Design the metal core of a robot thumb's last segment. A soft pad will be bonded to its gripping side.

Everything is measured from the joint axis, y; z runs to the tip and +x is the gripping side.
- The previous segment holds this one in a slot 9.4 mm wide, on a 2 mm pin 18 long. Its cheeks end in a 7.5 mm radius round the joint, and the slot's floor is at z −10.5.
- A flat link, 2.5 mm thick, bends the joint. Its eye sits on a 2 mm pin, 8 long, at 4.4 mm from the joint and 50° from z toward +x. With the thumb straight, its other eye lies at x −3.1, z −27.8. The link must swing freely.
- The pad is silicone and takes the gripping half from z 10 onward.

Load: 48 N on the pad, centred about 20 mm from the joint. Yearly need: 1,000.

The load decides the joint end. 48 N at 20 mm is 0.96 N m, which the link must hold. When it pulls square, at 4.4 mm, that takes about 220 N. With the thumb straight it passes only 2.7 mm from the joint, and the pull rises to about 350 N. I mill the core from 6061, with a 9 mm tongue slit 3 mm wide for the link. The link's pin then bears on 2.5 mm of each cheek, 350 N over 10 mm², or 35 MPa, which is little for 6061.

That pin's hole is reamed H7 for an m6 pin. The pair can come out 0.008 mm loose, so retaining compound keeps the pin in place, and the link turns on it. The joint's hole is 0.03 mm larger, so this piece turns on its pin.

The tongue has rounded ends and stops 4.5 mm short of the slot's floor. Full width, 16 mm, starts only at z 9, which clears the 7.5 mm cheeks at any bend. From z 10 the gripping half is cut away to the middle plane. That gives the pad a broad flat to bond to, with a metal back behind it out to the round end at z 30.

The part in FreeCAD (millimetres):

```python
"""Thumb tip."""

import math
import FreeCAD as App
import Part
from FreeCAD import Vector


def polar(radius, angle):
    """A point (x, z) at an angle from +z toward +x."""
    return radius * math.sin(math.radians(angle)), radius * math.cos(math.radians(angle))


def line(a, b, y=0):
    """A straight edge between two points (x, z)."""
    return Part.makeLine(Vector(a[0], y, a[1]), Vector(b[0], y, b[1]))


def arc(a, b, c, y=0):
    """An arc through three points (x, z)."""
    return Part.Arc(*[Vector(p[0], y, p[1]) for p in (a, b, c)]).toShape()


def reamed(point, d, depth):
    """A pin hole along y, centred on the knuckle, through a point (x, z)."""
    start = Vector(point[0], -depth / 2 - 1, point[1])
    return Part.makeCylinder(d / 2, depth + 2, start, Vector(0, 1, 0))


TIPS = {"Long": (13.2, 41), "Short": (13.2, 35), "Thumb": (16, 30)}  # diameter, length from the joint
PAD_START = 10
KNUCKLE_W = 9
LINK_SLOT = 3
JOINT_PIN = 2
LINK_PIN = (4.4, 50)


def capsule(kind, start):
    d, length = TIPS[kind]
    r = d / 2
    shoulder = length - r
    u, v = polar(r, 45)
    section = Part.Face(Part.Wire([
        line((0, start), (r, start)),
        line((r, start), (r, shoulder)),
        arc((r, shoulder), (u, shoulder + v), (0, length)),
        line((0, length), (0, start)),
    ]))
    return section.revolve(Vector(0, 0, 0), Vector(0, 0, 1), 360)


def side_profile(y):
    """The tip seen from the side, with its round knuckle and the flat pad."""
    u, v = polar(2, 45)
    p, q = polar(1.6, 225)
    return Part.Face(Part.Wire([
        line((-12, 60), (-12, PAD_START - 2), y),
        line((-12, PAD_START - 2), (-6, PAD_START - 2), y),
        line((-6, PAD_START - 2), (-6, 0), y),
        arc((-6, 0), (0, -6), (6, 0), y),
        line((6, 0), (6, PAD_START - 2), y),
        arc((6, PAD_START - 2), (4 + u, PAD_START - 2 + v), (4, PAD_START), y),
        line((4, PAD_START), (1.6, PAD_START), y),
        arc((1.6, PAD_START), (1.6 + p, PAD_START + 1.6 + q), (0, PAD_START + 1.6), y),
        line((0, PAD_START + 1.6), (0, 60), y),
        line((0, 60), (-12, 60), y),
    ]))


kind = "Thumb"

part = capsule(kind, -6)
part = part.common(side_profile(-10).extrude(Vector(0, 20, 0)))

cheek = 10 - KNUCKLE_W / 2
cutters = [
    Part.makeBox(30, cheek, PAD_START + 9, Vector(-15, y, -10))
    for y in (KNUCKLE_W / 2, -10)
]
cutters.append(Part.makeBox(20, LINK_SLOT, 17, Vector(-10, -LINK_SLOT / 2, -10)))
cutters.append(reamed((0, 0), JOINT_PIN + 0.03, KNUCKLE_W))
cutters.append(reamed(polar(*LINK_PIN), JOINT_PIN, KNUCKLE_W))
for cutter in cutters:
    part = part.cut(cutter)

result = part.removeSplitter()
Part.show(result)
```
